A robot arm stands on a pedestal made of two flat steel plates with this part between them. It carries the arm's weight and its jerks down to the table.

- The plates' facing sides are 154 mm apart. The upper plate is welded on 10 mm thick. Its top, on which the arm sits, is then faced to leave 8 mm, and must end up parallel to the lower plate's underside.
- Each plate has a 120 mm hole in its middle, which this part must surround.
- Bolts and nuts need a spanner round them: on the upper plate at 106 mm from the centre line, on the lower one at 115 mm and beyond.
- Load at the foot: 310 N m bending and 167 N m twist, reversing with every move. The arm repeats to hundredths of a millimetre, so stiffness counts more than strength.
- Used in a classroom, in view. 300 a year.

Bending comes from every side as the arm turns, and there is twist as well, so a round tube suits better than a box or a set of posts. It is stock S235 tube, sawn square to 154 mm, welded to both plates and powder coated with them.

The diameter is 150 mm. That surrounds the 120 mm holes and leaves 31 mm from the tube to the nearest bolt's centre, room for a nut, a spanner and the weld.

With a 4 mm wall the section modulus is 65,200 mm³, so 310 N m gives 5 MPa. The tube tilts by 310,000 x 154 / (210,000 x 4.89 million) = 0.05 mrad over its length. The sawn ends need no machining, because the upper plate's top is faced after welding, and the 2 mm to come off there take up what the saw leaves out of square.

CAD program (CadQuery, mm):

```python
"""Pedestal tube."""

import cadquery as cq

PEDESTAL_H = 170
FOOT_PLATE_T = 8
TOP_PLATE_T = 8
TUBE_D, TUBE_WALL = 150, 4
TUBE_L = PEDESTAL_H - FOOT_PLATE_T - TOP_PLATE_T

tube = (
    cq.Workplane("XY")
    .circle(TUBE_D / 2)
    .circle(TUBE_D / 2 - TUBE_WALL)
    .extrude(TUBE_L)
)

result = tube
```
